- Covers the right part of a cabinet's front and lets warm air out; 200 a year.
- Datum: the middle of the seam to the door on the left, and the cabinet's lower edge. Figures are (right, up).
- The cabinet is 600 high; its right end sheet begins at 803.
- M5 threads behind the panel at 40, 285 and 765, both 6 and 585 up.
- Two holes of 6.4 in the lip behind, at (100, 585) and (740, 585), on which the panel must hang by bought headed pins while it is screwed on. The pins need holes of 5.4 and sit 1.4 below the lip's holes.
- A recessed box for air parts is welded on behind. Its opening runs from 335 to 715, and from 370 to 586 up.
- An M5 earth stud at (65, 160).
- Vent area at least 4,500 mm², shielded from falling dust.

Shielded vents decide the process. A laser can cut slots but can't raise hoods over them, while a turret punch makes holes, window and louvres in one clamping of a sheared blank. The sheet is 2 mm DC01, which forms without cracking and welds to the recess box.

There are 24 louvres in three columns of eight, each 70 × 16 and 6 high, open along the lower edge. Each opening is about 62 × 4 mm, which gives 24 × 248 = 5,950 mm² in all. They stand under the window.

The blank is 800.5 × 600. It stays 1.5 from the seam's middle and 1 from the end sheet. Screw holes of 6 give the M5 screws some play, since the panel first hangs on its two pins.

Above the window only a strip 14 high is left. It bends easily until the panel is on the cabinet, so the panel shouldn't be lifted by it.

The part in build123d (millimetres):

```python
"""Front panel. Flat in x and z of the cabinet, drawn as x and y: x = right - 85, z = up + 100 from the brief's datum. The louvres' hoods stand on the outer face."""

from build123d import *

CABINET_X = (-590, 720)
CABINET_TOP = 700
DOOR_SEAM = -85
SHEET = 2
SHORT_LIP = 12
FRAME_Z = 100
FLOOR_T = 12
PANEL_SCREWS_X = {"door": (-550, -125), "front": (-45, 200, 680), "back": (-550, 65, 680)}
PANEL_SCREWS_Z = (FRAME_Z + FLOOR_T / 2, CABINET_TOP - 15)
PANEL_PINS_X = {"door": (-490, -185), "front": (15, 655)}
PIN_HOLE = 5.4
PIN_DROP = 1.4
PULL, PULL_AT = (90, 30, 18), (-335, 330)
RECESS_X = (250, 630)
RECESS_Z = (470, CABINET_TOP - SHORT_LIP - 2)
LOUVRE, LOUVRE_COUNT, LOUVRE_PITCH, LOUVRE_TOP = (70, 16, 6), (3, 8), (90, 33), 400
EARTH_STUDS = {"door": (-180, 260), "front": (-20, 260), "back": (-200, 620)}


def outline(corners, plane=Plane.XZ):
    """A closed sketch through corners (u, v); a third number is a chamfer, or, if negative, a radius."""
    with BuildSketch(plane) as sketch:
        Polygon(*[c[:2] for c in corners], align=None)
        for u, v, size in (c for c in corners if len(c) > 2 and c[2]):
            corner = sketch.vertices().sort_by_distance((u, v, 0))[0]
            chamfer(corner, size) if size > 0 else fillet(corner, -size)
    return sketch.sketch


def panel_span(panel):
    return (CABINET_X[0] + SHEET + 1, DOOR_SEAM - 1.5) if panel == "door" else (DOOR_SEAM + 1.5, CABINET_X[1] - SHEET - 1)


def panel_holes(panel):
    """(diameter, x, z) for screws, earth stud and hanging pins."""
    screws = [(6, x, z) for x in PANEL_SCREWS_X[panel] for z in PANEL_SCREWS_Z]
    return [*screws, (5, *EARTH_STUDS[panel]), *((PIN_HOLE, x, PANEL_SCREWS_Z[1] - PIN_DROP) for x in PANEL_PINS_X[panel])]


def louvre_grid():
    """The middle of the lowest louvre on the left."""
    return sum(RECESS_X) / 2 - LOUVRE_PITCH[0] * (LOUVRE_COUNT[0] - 1) / 2, LOUVRE_TOP - LOUVRE_PITCH[1] * (LOUVRE_COUNT[1] - 1)


def louvre_hood():
    """Stands on z = 0, and is highest along its lower edge, where the sheet is cut."""
    long, wide, high = LOUVRE
    with BuildPart() as part:
        extrude(outline([(-wide / 2, 0), (wide / 2, 0), (-wide / 2, high)], Plane.YZ), long / 2, both=True)
        extrude(outline([(-long / 2, 0), (long / 2, 0), (long / 2 - high, high), (high - long / 2, high)]), wide, both=True, mode=Mode.INTERSECT)
    return part.part


panel = "front"

(x0, x1), hood = panel_span(panel), louvre_hood()
with BuildPart() as part:
    with BuildSketch():
        with Locations(((x0 + x1) / 2, (FRAME_Z + CABINET_TOP) / 2)):
            Rectangle(x1 - x0, CABINET_TOP - FRAME_Z)
        for d, *at in panel_holes(panel):
            with Locations(tuple(at)):
                Circle(d / 2, mode=Mode.SUBTRACT)
        if panel == "front":
            with Locations((sum(RECESS_X) / 2, sum(RECESS_Z) / 2)):
                RectangleRounded(RECESS_X[1] - RECESS_X[0], RECESS_Z[1] - RECESS_Z[0], 3, mode=Mode.SUBTRACT)
        else:
            with Locations(PULL_AT):
                RectangleRounded(*PULL[:2], 3, mode=Mode.SUBTRACT)
    extrude(amount=SHEET)
    if panel == "front":
        for z, mode in ((SHEET, Mode.ADD), (0, Mode.SUBTRACT)):
            with Locations((*louvre_grid(), z)), GridLocations(*LOUVRE_PITCH, *LOUVRE_COUNT, align=Align.MIN):
                add(hood, mode=mode)

result = part.part
```
